The propellant tank of a spacecraft wants an outer layer of panels that can be replaced one by one. The tank is a welded aluminium cylinder, 1,875 mm in outside radius with an 8 mm wall, and swells slightly at 2 bar. Bands round it leave four rows to cover; the least free height is 900 mm. In the first row four housings, each 490 mm wide, stand 90° apart and interrupt the pattern. In the fourth row six thruster feet stand on the wall 60° apart, the first in line with a housing; they are 26 mm wide where they pass the panels. Panels are bonded on and must bear 16 m/s² along the tank. Plan for 182 a year, all alike.

With 182 a year, one size for all four rows matters more than a perfect fit in each. I divide the circle by 24, because a 15° pitch is 491 mm at this radius, so a 490 mm housing takes the place of exactly one column. Each panel spans 14.14°, or 463 mm, and the next one stands about 14 mm clear of the housing. That leaves 28 mm between panels. The fourth row is turned by half a pitch, so that the thruster feet stand in these gaps, with 1 mm to spare on either side. A height of 875 mm fits the tightest row with 25 mm to share between its two ends.

Sheet of 5052-H32, 2 mm thick, is cut by laser and rolled to the tank's radius. It weighs 2.2 kg, so at 16 m/s² the bond carries 35 N over 0.4 m². The tank's swelling stretches the wall under one panel by about 0.3 mm, which the bond has to follow.

The part in build123d (millimetres):

```python
"""Tile."""

import math
from build123d import *

HULL_R = 1867
TANK_T = 8
TILE_T = 2
TANK_R = HULL_R + TANK_T
TILE_H = 875
TILE_ARC = 15
TILE_GAP = 0.86
UP = Vector(0, 0, 1)


def outward(a):
    return Vector(math.sin(math.radians(a)), -math.cos(math.radians(a)), 0)


def polar(r, a, z=0):
    return outward(a) * r + UP * z


def at_bearing(r, a, z=0):
    """A point in the frame of a piece that is centred on its own +x."""
    return polar(r, a + 90, z)


def meridian(a=0):
    return Plane((0, 0, 0), x_dir=at_bearing(1, a), z_dir=at_bearing(1, a - 90))


def outline(points, plane=Plane.XY):
    """A third number is the radius of that corner."""
    with BuildSketch(plane) as sketch:
        Polygon(*(point[:2] for point in points), align=None)
        for x, y, radius in (point for point in points if len(point) > 2):
            fillet(sketch.vertices().sort_by_distance((x, y))[0], radius)
    return sketch.sketch


def band(r, thickness, height, low=0):
    return [(r, low), (r + thickness, low), (r + thickness, low + height), (r, low + height)]


def hoop(profile, angle=360):
    """Adds a profile (r, z) turned about z, centred on +x."""
    revolve(outline(profile, meridian(-angle / 2)), Axis.Z, angle)


r = TANK_R
thickness = TILE_T
height = TILE_H
angle = TILE_ARC - TILE_GAP

with BuildPart() as part:
    hoop(band(r, thickness, height), angle)

result = part.part
```
